A wooden propeller is clamped to an aircraft engine by six screws, whose heads would sink into the wood. Something has to spread their load over the hub's outer face. Datum: the propeller's axis.

1. Hub: beech, 50 mm thick, with a 25.2 mm bore. Its outer face is flat over a width of about 80 mm across the blades, and wider along them.
2. Engine flange on the other side: 98 mm in diameter.
3. Screws: M8 x 70, six on a 75 mm circle, with lock washers 13.5 mm wide and 2.5 mm high. The flange is tapped 18 mm deep.
4. Clamping force: about 5 kN a screw. Keep the wood below 8 MPa.
5. Engine torque: 47 N·m, with pulses, up to 5,400 rpm.
6. It must not upset the propeller's balance.
7. 20 a year.

Six screws at 5 kN press with 30 kN. A lock washer alone has about 80 mm² of face and would load the beech with about 60 MPa. A disc as large as the engine's flange, 98 mm, touches roughly 6,000 mm² of wood and brings that down to 5 MPa.

I cut it by laser from 6061-T6, 5 mm thick, stiff enough to bridge between the screws yet light at the end of the shaft. With 5 mm of plate, 50 of hub and 2.5 of washer, an M8 x 70 screw still has 12.5 mm in the flange's thread.

The centre hole is 25 mm, in line with the hub's bore, and the six screw holes are 8.2 mm, like those in the hub. The plate is round and its holes are evenly spaced, so it adds no imbalance by its shape. Its place can still add some: only the screws centre it, and in the usual 9 mm clearance holes its 90 g could sit 0.5 mm off the axis. That would be 45 g·mm, which pulls with 14 N at 5,400 rpm. Holes of 8.2 mm leave 0.1 mm and about 3 N.

CAD program (CadQuery, mm):

```python
"""Crush plate."""

import cadquery as cq

SCREW_HOLE = 8.2  # close on M8, as in the hub: only the screws centre the plate
SPIGOT_D = 25
PROP_PCD = 75
CRUSH_PLATE = (98, 5)


def make_crush_plate():
    return (
        cq.Workplane("XY")
        .circle(CRUSH_PLATE[0] / 2)
        .circle(SPIGOT_D / 2)
        .polarArray(PROP_PCD / 2, 0, 360, 6)
        .circle(SCREW_HOLE / 2)
        .extrude(CRUSH_PLATE[1])
    )


result = make_crush_plate()
```
